- Pivot of the latch that locks a prosthetic knee.
- Datum: the knee's middle plane. The aluminium knee head is 38 mm wide, with a 5 mm hole right through.
- The latch straddles the head. Its two steel cheeks, with 5 mm holes, lie from 20.4 to 22.9 mm each side, and 1 mm washers fill most of the gap to the head.
- The latch swings 22 degrees by hand, some dozens of times a day.
- Worst load: 0.94 kN on each cheek, when the wearer stumbles on the locked knee.
- The pin must stay in place for years, yet come out for service from either side.
- A soft cover begins 42 mm from the middle. Sweat gets in.
- 200 a year.

The load hangs just outside the head, 2.65 mm from its face to the middle of a cheek. There 0.94 kN makes 2.5 N m, and a 5 mm pin sees about 207 MPa in bending. That is easy for hardened steel, so the holes' 5 mm needs no change.

I turn it from stainless 420, harden it to 46 HRC against wear by the latch, and grind it to 4.97 mm. The 0.03 mm of play lets it slide in by hand and keeps the latch from rattling.

It has to come out from either side, so there is no head. Each end has a groove, 0.8 mm wide and 4 mm at its root, for a standard E-clip. The grooves start 23.4 mm from the middle, 0.5 mm outside the cheeks, so the clips never pinch the latch. The pin is 52 mm long, which leaves a 1.8 mm collar beyond each groove and stays well inside the cover. The ends are chamfered by 0.5 mm.

The model, in CadQuery:

```python
"""Latch pin."""

import cadquery as cq

PIN_CHAMFER = 0.5
LATCH_PIN_D, LATCH_PIN_PLAY, LATCH_PIN_L = 5, 0.03, 52
CLIP_Y = 23.4
CLIP_GROOVE_D = 4
CLIP_GROOVE_W = 0.8

LATCH_PIN_R = (LATCH_PIN_D - LATCH_PIN_PLAY) / 2

r, end, root = LATCH_PIN_R, LATCH_PIN_L / 2, CLIP_GROOVE_D / 2
half = [
    (0, end),
    (r - PIN_CHAMFER, end),
    (r, end - PIN_CHAMFER),
    (r, CLIP_Y + CLIP_GROOVE_W),
    (root, CLIP_Y + CLIP_GROOVE_W),
    (root, CLIP_Y),
    (r, CLIP_Y),
]

result = (
    cq.Workplane("XZ")
    .polyline(half + [(x, -z) for x, z in half[::-1]])
    .close()
    .revolve(360, (0, 0, 0), (0, 1, 0))
)
```
